A walking robot needs a rigid lower limb, driven at one end by a servo and shod at the other with rubber. Make this hand so that, seen from its outer face with the foot down, it runs to the right.

From the servo axis, the middle of the sole is 79.7 mm along and 53.3 mm down. The limb lies flat on a 20 mm horn with four M2 threads on a 14.5 mm circle, two of them on the level line. The horn's central screw has a 5.7 mm head and must stay reachable. A bracket is fixed to the inner face with two M2 screws, 12 mm along and 7.2 mm above and below the axis.

The foot is a bought cap for 10 × 3 flat bar, 19 mm long with a 1.5 mm sole. It must not pull off in use.

Another leg swings past, so no head may stand out. A foot takes up to 13 N upward and 10 N sideways, along the horn's axis. Quantity: 40 a year.

The cap fits 3 mm bar, and everything else mounts on one flat face, so the limb is a flat plate: 3 mm 6061-T6, laser-cut and anodised, with no bends. A fixed knee of 58.5°, 47 mm from the axis, brings the sole to its place.

The plate is 21.5 mm wide at the horn and tapers down the shin. Six round holes of 12.5 to 7.5 mm lighten it. Sideways load is the hard case, because it bends the plate over its thickness. At the hole by the knee, 9.5 mm of width is left: 10 N × 60 mm / 14.2 mm³ = 42 MPa. The thigh is twisted as well, but the alloy yields only at about 240 MPa.

The tip is a parallel tang, 10 mm wide and 17.5 mm long. Two barbs on each edge, 0.4 mm high, hold the stretched cap. All six M2 screws are countersunk from the outer face, and an 8.5 mm hole swallows the central screw's head.

The part in FreeCAD (millimetres):

```python
"""Mirrored leg."""

import FreeCAD as App
import Part
from FreeCAD import Vector
from math import cos, radians, sin, tan

CLEAR = {1.6: 1.8, 2: 2.4, 2.5: 2.9, 3: 3.4}  # clearance holes
SUNK = {2: 4.5, 2.5: 5.6}  # countersinks for ISO 10642
HORN_PCD = 14.5
HORN_HOLES = [(HORN_PCD / 2, 0), (0, HORN_PCD / 2), (-HORN_PCD / 2, 0), (0, -HORN_PCD / 2)]
PIVOT_HOLE = 8.5
LEG_T, LEG_W, THIGH, SHIN, KNEE, TIP_W = 3, 21.5, 47, 61, 58.5, 8.6
THIGH_HOLES = ((17.5, 11.5), (34, 12.5))  # from the axis, diameter
SHIN_HOLES = ((2.5, 11.5), (17, 10.5), (29.5, 9), (41, 7.5))  # from the knee, diameter
STRAP_SCREW = (12, 7.2)
FOOT_L = 19
SOLE = 1.5
TANG_W, BARB, BARB_L, BARBS = 10, 0.4, 3, (4, 10)  # the parallel tip under the foot, its barbs counted from the end
SIDES = (-1, 1)


def polar(length, angle, start=(0, 0)):
    return start[0] + length * cos(radians(angle)), start[1] + length * sin(radians(angle))


def both(points):
    """Points of the right half, and their mirror images in the order that closes an outline."""
    return [*points, *[(-p[0], *p[1:]) for p in reversed(points)]]


def outline(points):
    """The edges of an open polyline; a third number rounds that corner."""
    corners = [Vector(p[0], p[1], 0) for p in points]
    edges = []
    last = corners[0]
    for i in range(1, len(points)):
        corner = corners[i]
        if len(points[i]) == 3:
            radius = points[i][2]
            back = (corners[i - 1] - corner).normalize()
            ahead = (corners[i + 1] - corner).normalize()
            angle = back.getAngle(ahead) / 2
            start = corner + back * (radius / tan(angle))
            end = corner + ahead * (radius / tan(angle))
            middle = corner + (back + ahead).normalize() * (radius / sin(angle) - radius)
            edges.append(Part.LineSegment(last, start).toShape())
            edges.append(Part.Arc(start, middle, end).toShape())
            last = end
        else:
            edges.append(Part.LineSegment(last, corner).toShape())
            last = corner
    return edges


def holes(points, d):
    return [Part.makeCylinder(d / 2, LEG_T + 2, Vector(x, y, -1)) for x, y in points]


def countersink(points, screw, t):
    sink = SUNK[screw] / 2
    cones = [Part.makeCone(0, sink, sink, Vector(x, y, t - sink)) for x, y in points]
    return holes(points, CLEAR[screw]) + cones


def on_shin(along, across=0):
    """A point of the lower leg, from the knee."""
    return polar(across, KNEE - 90, polar(along, KNEE, (THIGH, 0)))


STRAP_SCREWS = [(STRAP_SCREW[0], s * STRAP_SCREW[1]) for s in SIDES]
SHIN_TAPER = (LEG_W - TIP_W) / 2 / SHIN


def make_leg():  # stands on its inner face; y points to the floor
    half = LEG_W / 2
    corners = []
    for s in SIDES:  # where the edges of thigh and shin meet
        root, tip = on_shin(0, s * half), on_shin(SHIN, s * TIP_W / 2)
        corners.append((root[0] + (tip[0] - root[0]) * (-s * half - root[1]) / (tip[1] - root[1]), -s * half))
    neck = SHIN + SOLE - FOOT_L
    tang = [(half - SHIN_TAPER * neck, neck), (TANG_W / 2, neck, 1)]  # across and along the shin
    for back in BARBS[::-1]:
        tang += [(TANG_W / 2, SHIN - back - BARB_L), (TANG_W / 2 + BARB, SHIN - back - BARB_L), (TANG_W / 2, SHIN - back)]
    tip = [(*on_shin(along, across), *radius) for across, along, *radius in both([*tang, (TANG_W / 2, SHIN, 1)])]
    edges = outline([(0, -half), (*corners[1], 10), *tip, (*corners[0], 8), (0, half)])
    edges.append(Part.Arc(Vector(0, half, 0), Vector(-half, 0, 0), Vector(0, -half, 0)).toShape())
    leg = Part.Face(Part.Wire(edges)).extrude(Vector(0, 0, LEG_T))
    cuts = holes([(0, 0)], PIVOT_HOLE)
    for x, d in THIGH_HOLES:
        cuts += holes([(x, 0)], d)
    for along, d in SHIN_HOLES:
        cuts += holes([on_shin(along)], d)
    cuts += countersink(HORN_HOLES + STRAP_SCREWS, 2, LEG_T)
    return leg.cut(cuts).removeSplitter()


part = make_leg()

result = part.mirror(Vector(0, 0, 0), Vector(0, 1, 0))
Part.show(result)
```
